Low on the front of a robot's pelvis a machined flat face, whose top leans forward 10°, has a triangular opening with its point down, through which motor drivers are reached. Close it with a lid that also holds the robot's status lamp. On that face, with v upward, the opening is 108 mm wide and runs from v = 46 down to v = −54. M3 threads lie at u = ±58, v = 40. The face itself is about 164 mm wide and ends at v = 62 and −73. The lamp has a body of 7.9 mm and a flange of 10 mm, and belongs at u = 0, v = 0. Knees and hands may brush the lid, so no edge should catch. Two lids are made a year.

The lid has to overlap a triangular hole and stay low, so it is itself a rounded triangle, 150 mm wide, 121 mm high and 6 mm thick. It covers the opening's edge by at least 8 mm and stays inside the machined face. Sintered PA12 suits two a year, and takes paint.

Its sides slope inward from the face, gently over the first 3 mm and more above, so that nothing catches on them. The back is hollowed to leave 2.5 mm in the middle; round the hollow it stays solid and lies flat on the metal.

Two M3 screws in the upper corners are enough for a lid without load. Their heads lie in 6.2 mm counterbores on a 2.5 mm floor. An 8 mm hole in the middle takes the lamp's body, and the lamp's flange hides the edge. Sintering and paint can leave the hole tighter than the lamp's 0.1 mm of play, so it is drilled out to 8 mm after painting. The lamp is then glued in, since nothing else holds it.

CAD program (CadQuery, mm):

```python
"""Pelvis cover. z = 0 lies on the pelvis's machined face; x and y are the brief's u and v."""

import cadquery as cq

SKIN = 2.5  # left over the hollow and under the screw heads
SIDES = (1, -1)


def triangle(x, top, tip, r, z=0):
    """The outline that a belt round three circles of radius r encloses."""
    return (
        cq.Workplane("XY", origin=(0, 0, z))
        .polyline([(-x, top), (0, tip), (x, top)])
        .close()
        .offset2D(r, "arc")
    )


sections = [triangle(56, 36, -47, r, z).val() for z, r in ((0, 19), (3, 17.5), (6, 12))]

cover = (
    cq.Workplane(obj=cq.Solid.makeLoft(sections, True))
    .cut(triangle(36, 28, -34, 14).extrude(6 - SKIN))
    .faces(">Z")
    .workplane(origin=(0, 0, 0))
    .pushPoints([(s * 58, 40) for s in SIDES])
    .cboreHole(3.4, 6.2, 6 - SKIN)
    .pushPoints([(0, 0)])
    .hole(8)
)

result = cover
```
